On a screwdriving head, a camera looks straight down through a ring light. This part carries both from the head's back plate. Datum: the camera's upright axis and the back plate's lower edge.

- Back plate: its face is 39.5 mm behind the axis, with M4 threads 21 mm left and 3 mm right of it, 37 and 50 mm up.
- Camera cradle: 48 mm wide, from 61 to 93 mm up, with two M4 threads in its rear, 9 mm to each side and 77 mm up. It is made to suit this part's front face.
- Ring light: hangs under a disc whose top is 16 mm below the datum. Two M3 screws come up through the disc, 8 mm to each side and 35.5 mm behind the axis.
- Camera, lens and light weigh 0.32 kg and are swung at 20 m/s².
- Every gram adds to the head's inertia.
- 100 a year.

Everything mounts on one upright plane, so a flat 8 mm plate of 6061 serves. It is laser cut, then drilled and counterbored on the mill, and anodised.

The disc's screws settle the thickness. They enter the plate's lower edge 35.5 mm behind the camera's axis, which is the middle of an 8 mm plate against the back plate, with 2.75 mm of metal on each side of the M3 tapping hole.

The plate is 54 mm wide and 125 mm high, from 16 mm below the datum to 109 mm above. Four counterbored holes from the front meet the back plate's threads. The cradle's two screws go in from behind, with their heads sunk 4.5 mm, because that face lies against the back plate; the cradle is therefore fitted first.

A 38 x 34 mm window between the lower screws and the edge takes out about 27 g. It leaves a 10 mm strip below, which the light's threads pass right through.

The part in CadQuery (millimetres):

```python
"""Camera plate. x and y start at the axis on which the head turns, so the camera's axis is at x = 73, y = -117.5; z = 0 is the back plate's lower edge, and the front looks to -y."""

import cadquery as cq

CLEARANCE = {3: 3.4, 4: 4.5, 5: 5.5, 6: 6.6, 8: 9}
COUNTERBORE = {3: 6, 4: 8, 5: 10, 6: 11}
BACK_Y = -68
BACK_T = 10
BACK_FACE = BACK_Y - BACK_T
CAMERA_X = 73
CAMERA_PLATE_X, CAMERA_PLATE_Z, CAMERA_PLATE_T, CAMERA_WINDOW = (42, 96), (-16, 109), 8, ((50, 88), (-6, 28))
CAMERA_PLATE_SCREWS = [(x, z) for x in (52, 76) for z in (37, 50)]
CRADLE_SCREWS = [(CAMERA_X + x, 77) for x in (-9, 9)]
LIGHT_HANGERS = (-8, 8)


def oblong_plate(xs, zs, radius):
    """A plate with rounded corners, from the back face to the camera face."""
    return (
        cq.Workplane("XZ", origin=(0, BACK_FACE, 0))
        .center(sum(xs) / 2, sum(zs) / 2)
        .rect(xs[1] - xs[0], zs[1] - zs[0])
        .extrude(CAMERA_PLATE_T)
        .edges("|Y")
        .fillet(radius)
    )


CAMERA_FACE = BACK_FACE - CAMERA_PLATE_T
LIGHT_HANGER_SPOTS = [(CAMERA_X + x, BACK_FACE - CAMERA_PLATE_T / 2) for x in LIGHT_HANGERS]


def make_camera_plate():
    plate = oblong_plate(CAMERA_PLATE_X, CAMERA_PLATE_Z, 4).cut(oblong_plate(*CAMERA_WINDOW, 6))

    # Plate screws, sunk from the front
    plate = (
        plate.copyWorkplane(cq.Workplane("XZ", origin=(0, CAMERA_FACE, 0)))
        .pushPoints(CAMERA_PLATE_SCREWS)
        .cboreHole(CLEARANCE[4], COUNTERBORE[4], 4)
    )

    # Cradle screws, sunk from the back
    plate = (
        plate.copyWorkplane(cq.Workplane("ZX", origin=(0, BACK_FACE, 0)))
        .pushPoints([(z, x) for x, z in CRADLE_SCREWS])
        .cboreHole(CLEARANCE[4], COUNTERBORE[4], 4.5)
    )

    # M3 threads for the light's hangers, from the lower edge just into the window
    lead = 0.01
    threads = (
        cq.Workplane("XY", origin=(0, 0, CAMERA_PLATE_Z[0]))
        .pushPoints(LIGHT_HANGER_SPOTS)
        .circle(3 / 2)
        .extrude(CAMERA_WINDOW[1][0] - CAMERA_PLATE_Z[0] + lead)
    )
    return plate.cut(threads)


result = make_camera_plate()
```
